- Anchors a leg's bolt above a quadcopter's arm, and holds up the edge of the cover. Datum: the floor plate's top, on the bolt's axis.
- The arm is an 18 mm square tube lying on the plate. It passes straight through under the anchor.
- An M3 bolt comes up the axis, tightened to about 1.5 kN, and must stand out above for the cover's nut.
- Round the bolt, a leg socket's spigot, 7.95 mm across, rises through the tube to 18.4 mm. It must end against the anchor once the thin tube has been nipped by 0.1 mm, so that the bolt can't crush the tube.
- The cover's roof rests on top, its underside 23 mm above the plate. Inside it is 22.8 mm wide just below the roof, with corners rounded over 3 mm. Foam strips on the plate leave 22.6 mm between them.
- Outdoor use, dry.
- Four to an aircraft, 600 a year.

The anchor has to bridge the tube and give the bolt a thread, in a space hardly wider than the tube. I make it a small saddle, 22 x 22 mm and 22.5 mm high, milled from square 6061 bar.

The channel is 18.3 mm wide, so it slides over the tube with 0.15 mm a side. That leaves 1.85 mm cheeks, which keep the block square to the arm. They are 17.5 mm deep, so their feet end 0.5 mm above the floor plate. At the tube's full 18 mm they would land on the plate before the tube is nipped, and the spigot would stay 0.1 mm short of the block. After the nip 0.4 mm is still free under them. The block's top sits 23 mm above the plate before the nip and 22.9 mm after it; the cover's nut takes up that 0.1 mm.

Above the channel a 10 mm pocket goes 0.5 mm deeper, to 18.5 mm above the plate. As the cheeks stay clear of the plate, the spigot's end at 18.4 mm meets it after the wanted 0.1 mm nip. From then on the bolt squeezes solid metal: 1.5 kN on about 32 mm² of spigot end is 47 MPa.

The M3 thread has 4.5 mm left above the pocket, one and a half diameters, which suits aluminium. It runs right through, so the bolt's end carries the cover's nut. 2 mm chamfers along the top clear the cover's rounded corners.

The part in FreeCAD (millimetres):

```python
"""Root block."""

import FreeCAD as App
import Part
from FreeCAD import Vector

M3 = 3
ARM_Z = 222
ARM = 18
BLOCK_L, BLOCK_W, BLOCK_SLOT, BLOCK_CHAMFER = 22, 22, 18.3, 2
BLOCK_POCKET = (10, 0.5)  # for the end of the leg socket's spigot
BLOCK_GAP = 0.5  # from the plate's top, z = 0, to the cheeks' feet, so that the block can nip the tube
GASKET_SQUEEZED = 2.2
RIM_Z = ARM_Z + GASKET_SQUEEZED
SHELL_WALL = 1.2
MOUTH_H = 22
EDGE = 0.4  # lead-in chamfers
BLOCK_H = RIM_Z + MOUTH_H - SHELL_WALL - ARM_Z

# It straddles the arm in the shell's mouth. The mouth bolt screws into it from below, and draws the leg socket's spigot up against it
x = -BLOCK_L / 2
y = BLOCK_W / 2
slot_y = BLOCK_SLOT / 2
profile = Part.makePolygon([
    Vector(x, -y, BLOCK_GAP),
    Vector(x, -y, BLOCK_H - BLOCK_CHAMFER),
    Vector(x, -y + BLOCK_CHAMFER, BLOCK_H),
    Vector(x, y - BLOCK_CHAMFER, BLOCK_H),
    Vector(x, y, BLOCK_H - BLOCK_CHAMFER),
    Vector(x, y, BLOCK_GAP),
    Vector(x, slot_y + EDGE, BLOCK_GAP),
    Vector(x, slot_y, BLOCK_GAP + EDGE),
    Vector(x, slot_y, ARM),
    Vector(x, -slot_y, ARM),
    Vector(x, -slot_y, BLOCK_GAP + EDGE),
    Vector(x, -slot_y - EDGE, BLOCK_GAP),
    Vector(x, -y, BLOCK_GAP),
])
block = Part.Face(profile).extrude(Vector(BLOCK_L, 0, 0))
block = block.cut(Part.makeCylinder(BLOCK_POCKET[0] / 2, ARM + BLOCK_POCKET[1]))
block = block.cut(Part.makeCylinder(M3 / 2, BLOCK_H))

result = block
Part.show(result)
```
